A lift's frame is a C of three plates, open at the front. This piece ties base and top plates together there.

- The plates' facing surfaces are 96 mm apart. Each has a flat-floored seat 6.5 mm wide and 2.5 mm deep, in line with the other.
- An M3 screw comes through each seat's floor from outside, through a 3.4 mm hole, and reaches in 8.3 mm.
- A stop block with a 6.6 mm hole slides down over the piece.
- The lift's shelf passes it in a slot 8 mm wide, whose floor lies 3.7 mm in front of the piece's axis, and must never touch it.
- Compression in a jam: 300 N.
- The two plates must stay parallel, so the length over the ends must be right within 0.02 mm, and the ends parallel within 0.02 mm.
- Clean-room air.
- 300 a year.

Ground bar of 6.35 mm fits the 6.5 mm seats and the stop block as it comes, and leaves 0.8 mm at each side of the shelf's slot and 0.5 mm at its floor. Only the ends need work: faced to 101 mm, which is 96 plus two seats, and tapped M3, 9.5 mm deep, so the screws cannot bottom.

The length matters most, because the screws would pull the plates to a wrong one. Hence the close limit on the end faces: 101 mm apart within 0.02 mm, since parallel ends alone would not keep the plates parallel.

Strength is no issue. With its 0.3 mm chamfers, each end bears on about 16 mm² round the screw hole, so 300 N gives 19 MPa.

Stainless 303 turns and taps easily and needs no plating; it is only passivated.

The part in OpenSCAD (millimetres):

```openscad
// Front rod.

$fn = 96;

PITCH = 0.5;  // M3
DRILL_POINT = 140;
RUN_OUT = 3;  // pitches of drilled hole under a blind thread
MOUTH = 0.3;  // countersink of tapped and reamed holes
EDGE = 0.3;  // broken edges
BACK_H = 96;
ROD_D = 6.35;
ROD_SEAT = 2.5;
ROD_THREAD = 9.5;
ROD_L = BACK_H + 2 * ROD_SEAT;
eps = 0.01;

function tap_drill(d) = d - PITCH;

// Full-diameter depth of the drilled hole for a blind thread.
function drill_depth(thread) = thread + RUN_OUT * PITCH;

function point_length(d) = d / 2 / tan(DRILL_POINT / 2);

// A blind thread from z = 0 down: countersunk mouth, thread, drilled run-out and point.
module tapped_hole(d, thread) {
    r = d / 2;
    core = tap_drill(d) / 2;
    deep = drill_depth(thread);
    rotate_extrude()
        polygon([
            [0, eps],
            [r + MOUTH + eps, eps],
            [r, -MOUTH],
            [r, -thread],
            [core, -thread],
            [core, -deep],
            [0, -deep - point_length(2 * core)]
        ]);
}

// A cylinder standing on z = 0 with both ends chamfered.
module chamfered_rod(d, l, edge) {
    r = d / 2;
    rotate_extrude()
        polygon([
            [0, 0],
            [r - edge, 0],
            [r, edge],
            [r, l - edge],
            [r - edge, l],
            [0, l]
        ]);
}

difference() {
    chamfered_rod(ROD_D, ROD_L, EDGE);
    mirror([0, 0, 1]) tapped_hole(3, ROD_THREAD);
    translate([0, 0, ROD_L]) tapped_hole(3, ROD_THREAD);
}
```
